Owners read the water level in a dock through an opening round the right front corner of its tower. We need the part that finishes that opening. Datum: middle x = 0, back y = 0, floor z = 0.

The tower's wall is 3 mm thick and leans in 0.5°. At z 330 its front is at y −240 in the middle and −236 near the corner, its side is at x 179, and a 39 mm radius joins them. The opening runs from z 254 to 415, and from x 114 on the front round to y −182 on the side.

Behind it stands a tank whose front is at y −226 and side at x 168 near the top. The tank lifts straight up and needs 2 mm of clearance. Keep the level visible from z 270 to 400, and let drips run outward. It must look flush from outside. 150,000 a year.

The frame wraps a corner, so the mould opens diagonally across that corner. Both faces then release in one pull. ABS suits a visible trim part with no load.

A flush face as thick as the tower's wall fills the opening, with 0.25 mm of play at the sill. It is glued in along the wall's cut edge. From it a surround runs inward and hides that edge. It is 2.4 mm thick at the upright sides and 2 mm at the sloping sill and lintel. It ends 8 mm behind the outer face, which leaves about 2.5 mm to the tank's side at the top and 2.3 mm to its front, where 2 mm is needed.

The sill rises inward and the lintel falls inward, both at 35° to the horizontal. Drips on the sill run out, and the slopes release from the mould. At the inner edge the opening still spans about z 263 to 406, more than the range to be read. The upright sides are flat bevels square to the same pull, so they need no draft.

CAD program (FreeCAD, mm):

```python
"""Right window frame."""

import math
import FreeCAD as App
import Part
from FreeCAD import Vector

DRAFT = 0.5
LEAN = math.tan(math.radians(DRAFT))
WALL = 3
HALF_WIDTH = 182
FRONT_Y, CREASE, CORNER_R = -243, (150, -239), 42
WINDOW_Z, WINDOW_X, WINDOW_Y, WINDOW_DEPTH = (257, 412), 123, -191, 8


def rect(x0, x1, y0, y1, r, z=0):
    """A rounded rectangle at level z."""
    arcs = []
    for x, y, turn in ((x1 - r, y0 + r, -45), (x1 - r, y1 - r, 45), (x0 + r, y1 - r, 135), (x0 + r, y0 + r, 225)):
        angles = [math.radians(turn + t) for t in (-45, 0, 45)]
        arcs.append([Vector(x + r * math.cos(t), y + r * math.sin(t), z) for t in angles])
    edges = []
    for arc, following in zip(arcs, arcs[1:] + arcs[:1]):
        edges += [Part.Arc(*arc).toShape(), Part.makeLine(arc[2], following[0])]
    return Part.Wire(edges)


def prism(x0, x1, y0, y1, r, height, draft):
    """A rounded rectangle drawn up from z = 0, narrowing by draft."""
    by = height * math.tan(math.radians(draft))
    top = rect(x0 + by, x1 - by, y0 + by, y1 - by, r - by, height)
    return Part.makeLoft([rect(x0, x1, y0, y1, r), top], True, True)


def side_x(z):
    return HALF_WIDTH - LEAN * z


def corner_plan(by, z):
    """The tower's rounded corner, inset, with a tangent that runs on past the crease."""
    x, y = CREASE
    straight = y + math.sqrt(CORNER_R**2 - (x - HALF_WIDTH + CORNER_R) ** 2)
    r = CORNER_R - by
    start, middle, end = [
        Vector(HALF_WIDTH - CORNER_R + r * math.cos(math.radians(t)), straight + r * math.sin(math.radians(t)), z)
        for t in (-80, -40, 0)
    ]
    low = start - Vector(math.cos(math.radians(10)), math.sin(math.radians(10)), 0) * 100
    sides = Part.makePolygon([end, Vector(end.x, -100, z), Vector(low.x, -100, z), low, start])
    return Part.Wire([Part.Arc(start, middle, end).toShape()] + sides.Edges)


def tower_corner(by, a, b, draft=DRAFT):
    """The tower round its right front corner, inset at level a and narrowing by draft to level b."""
    x, y = CREASE
    front_r = (x**2 + (y - FRONT_Y) ** 2) / (2 * (y - FRONT_Y))
    height = abs(b - a)
    end = by + height * math.tan(math.radians(draft))
    corner = Part.makeLoft([corner_plan(by, a), corner_plan(end, b)], True, True)
    front = Part.makeCone(front_r - by, front_r - end, height, Vector(0, FRONT_Y + front_r, a), Vector(0, 0, b - a))
    return corner.common(front)


def leaning(z0, z1, inward=0):
    """A stretch of the dock's wall, which leans in by the draft from the floor to the top."""
    return tower_corner(inward + LEAN * z0, z0, z1)


def across_corner(origin):
    """A frame with x along the window, y up, and z out across the tower's corner."""
    along = Vector(side_x(330) - WINDOW_X, WINDOW_Y + 238, 0)
    out = Vector(along.y, -along.x, 0)
    return App.Placement(origin, App.Rotation(along, Vector(0, 0, 1), out, "XZY"))


def window_void(grown):
    """The bevelled opening round a tank's corner."""
    z0, z1 = WINDOW_Z[0] - grown, WINDOW_Z[1] + grown
    a, b = Vector(WINDOW_X, -238, 0), Vector(side_x(330), WINDOW_Y, 0)
    length = (b - a).Length
    along = (b - a) * (1 / length)
    out = Vector(along.y, -along.x, 0)
    middle = (a + b) * 0.5 - out * grown
    half = length / 2 + 3 + grown
    void = prism(-half, half, z0, z1, 5 + grown, 40, -2)
    void.Placement = across_corner(middle)
    for z, way in ((z0, 1), (z1, -1)):  # sill and lintel slope in toward the tank
        void = void.cut(tower_corner(LEAN * z - 5.5, z - way * 3, z + way * 9, 55))
    return void


def window_seat(play=0):
    """The opening in the tower's corner that takes a window frame."""
    z0, z1, end = WINDOW_Z[0] - 2.6 + play, WINDOW_Z[1] + 2.6, -270
    seat = prism(WINDOW_X - 8, 215, z0, z1, 4, WINDOW_Y + 9 - end, -1)
    seat.Placement = App.Placement(Vector(0, WINDOW_Y + 9, 0), App.Rotation(Vector(1, 0, 0), 90))
    bounds = Part.Face(rect(end - 10, WINDOW_Y + 8.5, z0 - 2, z1 + 2, 6)).extrude(Vector(0, 0, 130))
    bounds.Placement = App.Placement(Vector(100, 0, 0), App.Rotation(Vector(1, 1, 1), 120))
    return seat.common(bounds).cut(leaning(240, 425, WALL + 0.02))


def window_place():
    """A window frame's own frame: y up, and z out across the tower's corner."""
    return across_corner(Vector(WINDOW_X, -238, WINDOW_Z[0]))


home = window_place().inverse()
frame = window_void(2.4).fuse(window_seat(0.25))
frame = frame.common(leaning(240, 425))
frame = frame.cut(leaning(240, 425, WINDOW_DEPTH))
frame = frame.cut(window_void(0)).removeSplitter()

result = frame.transformed(home.toMatrix())
Part.show(result)
```
